Three motor leads, each 2.2 mm over its insulation, pass side by side through a milled slot in an aluminium wall, and something has to keep the slot's edges off them while the motor shakes. The slot is 18 x 5 mm with round ends, the wall is 4 mm thick at the slot's middle and 4.9 mm at its ends, and the leads stand at the slot's centre and 5.8 mm to either side. It is pushed in from outside over leads already in place, must stay put by itself at up to 100 °C, and may cover no more than 20.5 x 7.5 mm of the outer face; 20,000 a year.

The grommet has to squeeze into the slot and give round the leads, so it is moulded in NBR.

Its body is 18.4 x 5.4 mm at the head, 0.4 mm over the slot each way, and that squeeze holds it. A slight taper and a 0.4 mm chamfer at the lower end let it start. The body is 4 mm long and holds each lead 1.4 mm clear of the slot's sides. A head of 20 x 7 mm, 1.2 mm thick, stops it from going through.

The three holes narrow from 2.4 mm below to 2.2 mm at the top. The leads enter easily from below, and the top closes on them without pinching. Between neighbouring holes at least 3.4 mm of rubber remains.

The part in build123d (millimetres):

```python
"""Lead grommet."""

from build123d import *

LEAD_SLOT = (18, 5)
GROMMET_L, GROMMET_HEAD, GROMMET_GRIP = 4, 1.2, 0.4
LEAD_D = 2.2
LEAD_PADS = [(5.8, 28.5), (0, 29), (-5.8, 28.5)]  # U, V, W
FOOT = (Align.CENTER, Align.CENTER, Align.MIN)

# Guards the three phase leads in the frame's slot
with BuildPart() as grommet:
    with BuildSketch():
        SlotOverall(*(size + GROMMET_GRIP for size in LEAD_SLOT))
    extrude(amount=-GROMMET_L, taper=1)
    chamfer(grommet.edges().group_by(Axis.Z)[0], 0.4)
    with BuildSketch():
        SlotOverall(*(size + 2 for size in LEAD_SLOT))
    extrude(amount=GROMMET_HEAD, taper=5)
    with Locations([(x, 0, -GROMMET_L) for x, _ in LEAD_PADS]):
        Cone(LEAD_D / 2 + 0.1, LEAD_D / 2, GROMMET_L + GROMMET_HEAD, align=FOOT, mode=Mode.SUBTRACT)

result = grommet.part
```
